Background: the earth contact of a Type 2 vehicle socket. The plug's pin slides into it, and it must make before all the others.

Datum: the sleeve's rear bearing face; z points toward the plug.

- Pin: 6 mm, tip at z 8.5 when fully home.
- The phase contacts begin at z 25; earth must lead them by at least 2 mm.
- Housing: bore 10.4 mm up to a shoulder at z 5.2, then a room that narrows from 8.7 to 8.3 mm, closed at z 28.5 except for a 7 mm opening.
- Behind the datum, a plate with a hole of 6.0 mm holds the sleeve in.
- Water must not pass along it: silicone O-ring, 8 mm inside, 1.5 mm cord.
- A spring ring of 0.2 mm strip, 3 mm wide, backs the grip.
- Wire: 6 mm², crimped.
- Low plugging force; fault current to 3 kA.
- 40,000 a year.

The front end lies at z 28, 3 mm ahead of the phases and 0.5 mm short of the housing's end. The sleeve is turned from CuCr1Zr bar, then slit and silvered. The alloy conducts well and lets the fingers spring.

Two crossed slits, 18 mm deep, make four long fingers. They grip on a land 2.5 mm long, bored 5.9 mm, so a 6 mm pin opens them by only 0.1 mm. Behind the land the bore is relieved to 6.2 mm as far as z 8, past the pin's tip, so the pin rubs in one place only. A groove near the front takes the spring ring flush. It leaves about 9 mm² of copper at the thinnest section, more than the wire's 6.

The collar is 10 mm across and 5 mm long, and floats 0.2 mm between plate and shoulder. Its groove is 8 mm across at the floor. The 1.5 mm cord has 1.2 mm there and is squeezed by 20%.

The crimp barrel is 5.6 mm across, to pass the plate.

The part in build123d (millimetres):

```python
"""Earth sleeve."""

from math import radians, tan
from build123d import *

DRAFT = 1
GLAND_W = 1.3
POWER_SLEEVE = dict(tube=13.8, pin=6, length=25, grip=5.9, land=2.5, bore=6.2, fingers=7.6, room=8.7, outside=8, collar=10, barrel=5.6, wire=3.6,
                    slit=0.6, slit_l=18, ring=8, cord=1.5, clip=0.2)
EARTH_SLEEVE = POWER_SLEEVE | {"length": 28}  # earth makes first, the pilots last
DRILL_POINT = 0.5 / tan(radians(70))
COLLAR_L, GLAND_Z, BARREL_L, WIRE_L = 5, 1.5, 7, 8  # the O-ring lies in a groove of the collar
BORE_Z, RELIEF_Z, SLEEVE_LEAD, RING_LEAD = 5, 8, 0.3, 0.2  # the relief goes past the pins' tips
CLIP_W = 3
CLIP_SETBACK = 4


def disc(d):
    return Face(Wire.make_circle(d / 2))


def grown(face, by):
    return Face(face.outer_wire().offset_2d(by))


def band(face, width, shift=0):
    """A ring along the edge of a face."""
    return (grown(face, shift + width / 2) - grown(face, shift - width / 2)).face()


def prism(face, z0, z1, angle=DRAFT):
    """A drafted extrusion: true to size at z0, narrower toward z1."""
    base = Plane((0, 0, z0), z_dir=(0, 0, z1 - z0))
    solid = Solid.extrude(Pos(0, 0, z0) * face, (0, 0, z1 - z0))
    return solid.draft([f for f in solid.faces() if abs(f.normal_at().Z) < 0.5], base, angle) if angle else solid


def pocket(face, z0, z1, angle=DRAFT):
    add(prism(face, z0, z1, angle), mode=Mode.SUBTRACT)


def make_sleeve(length, grip, land, bore, fingers, outside, collar, barrel, wire, slit, slit_l, cord, clip, **_):
    """Four thin fingers, drawn unbent, spring open over the pin; a chamfer leads the O-ring over the collar; the wire goes into the barrel. The collar stands on z = 0."""
    with BuildPart() as sleeve:
        with BuildSketch(Plane.XZ):
            Polygon((0, WIRE_L - BARREL_L + wire * DRILL_POINT), (wire / 2, WIRE_L - BARREL_L), (wire / 2, -BARREL_L), (barrel / 2, -BARREL_L),
                    (barrel / 2, 0), (collar / 2, 0), (collar / 2, COLLAR_L - 0.6), (collar / 2 - RING_LEAD, COLLAR_L),
                    (fingers / 2, COLLAR_L), (fingers / 2, length - 0.6), (fingers / 2 - RING_LEAD, length),
                    (grip / 2 + SLEEVE_LEAD, length), (grip / 2, length - SLEEVE_LEAD), (grip / 2, length - land), (bore / 2, length - land - 1),
                    (bore / 2, RELIEF_Z), (grip / 2, RELIEF_Z - 0.8), (grip / 2, BORE_Z), (0, BORE_Z - grip * DRILL_POINT), align=None)
        revolve()
        pocket(band(disc(collar), collar - outside), GLAND_Z, GLAND_Z + GLAND_W * cord, 0)
        pocket(band(disc(fingers), 2 * clip), length - CLIP_SETBACK, length - CLIP_SETBACK + CLIP_W + 0.1, 0)
        with Locations((0, 0, length)), PolarLocations(0, 2, angular_range=180):
            Box(collar, slit, 2 * slit_l, mode=Mode.SUBTRACT)
    return sleeve.part


result = make_sleeve(**EARTH_SLEEVE)
```
